- When a pool cleaner is lifted out, water leaves through slots in its floor. This part keeps the dirt from leaving with it.
- It must hold back sand of 0.2 mm.
- Neighbour: a flat ASA surface inside the shell with four slots in a row, each 15.5 x 17 mm, with 2 mm bars between them. The row measures 68 x 17 mm.
- Flat land round the row: at least 6 mm on every side.
- Load: up to 150 mm of water above it, about 1.6 N over the slots.
- Chlorinated water, wet leaves and grit; it stays in for the cleaner's life.
- 60,000 a year.

Holding back 0.2 mm sand while letting water through calls for cloth; moulded holes that fine would be impractical. A 180 micron polyester mesh, 0.3 mm thick, does it, and a steel-rule die cuts it in one stroke.

The piece is 76 x 25 mm. That leaves a 4 mm border round the 68 x 17 mm row of slots, enough for a continuous weld to the ASA, and it stays inside the 6 mm of flat land. The corners have a 3 mm radius, so there is no sharp tip to lift when leaves are wiped off.

The mesh needs no frame. The 2 mm bars divide the opening, so the cloth spans only 15.5 mm and carries under 0.5 N in each slot. It is flat and symmetrical, so it can go in either way up.

The part in FreeCAD (millimetres):

```python
"""Drain screen. 180 micron polyester mesh, welded over a drain's slots: the dirt stays in.
The middle of the row of slots is at x = 0, y = -4; z = 0 is the ASA surface that the mesh lies on."""

import FreeCAD as App
import Part
from FreeCAD import Vector

DRAIN_SLOTS, DRAIN_SLOT, DRAIN_BAR, DRAIN_Y = 4, (15.5, 17), 2, -4
MESH_T = 0.3


def oblong(w, l, r, h, at=(0, 0)):
    """A plate w by l, h thick, centred on at, with its corners rounded to r."""
    plate = Part.makeBox(w, l, h, Vector(at[0] - w / 2, at[1] - l / 2, 0))
    return plate.makeFillet(r, [e for e in plate.Edges if e.BoundBox.ZLength > h / 2])


screen = oblong(DRAIN_SLOTS * (DRAIN_SLOT[0] + DRAIN_BAR) + 6, DRAIN_SLOT[1] + 8, 3, MESH_T, (0, DRAIN_Y))

result = screen
Part.show(result)
```
